Inside a hand-held puzzle, eleven hard HDPE balls of 21.6 mm sit in twelve equally spaced places round a common centre, their own centres 25.6 mm from it. One place is always empty, and it changes with every move.

Design the piece in the middle. It must press each ball outward with 0.3 to 1 N so that nothing rattles. A thumb must be able to push any ball 6.4 mm inward with no more than 10 N, then sideways. Past halfway the ball is wedged between this piece and the shell at about 20°, and it must slip out into the empty place by itself. Nothing else locates the piece, and it may turn any way. It should last 10,000 moves. We need 300,000 a year.

Since the piece may turn any way and must serve every place alike, it is a plain sphere.

The seated balls leave 2 × (25.6 − 10.8) = 29.6 mm between them. At 31.4 mm each ball dents it 0.9 mm. Polyurethane foam of about 200 kPa then gives some 0.7 N (0.45 N opposite the empty place), and an estimated 5 N at the thumb, still to be tested. Solid rubber would be several times too stiff.

A ball wedged at 20° slips out if friction on one side stays below tan 10° = 0.18. Bare foam grips harder, so the sphere gets a slick skin of PTFE-filled lacquer, with a friction of about 0.1.

It is foamed from a weighed charge, which sets the density and so the stiffness, in a shut mould parted at the equator. A full press leaves 29.6 − 6.4 = 23.2 mm between the pressed ball and the one opposite. That squeezes the sphere by up to 8.2 mm, 26% of its diameter, so foam recovery and skin wear need a life test.

The model, in FreeCAD:

```python
"""Foam core. The only spring: polyurethane sponge of 200 kPa in a slick skin of PTFE-filled lacquer, on which the balls slide with
a friction of 0.1. It seats each ball with 0.7 N, and a thumb moves one with 5 N."""

import FreeCAD as App
import Part
from FreeCAD import Vector

CORE_R = 15.7  # free; the seated balls dent it by 0.9

core = Part.makeSphere(CORE_R)

result = core
Part.show(result)
```
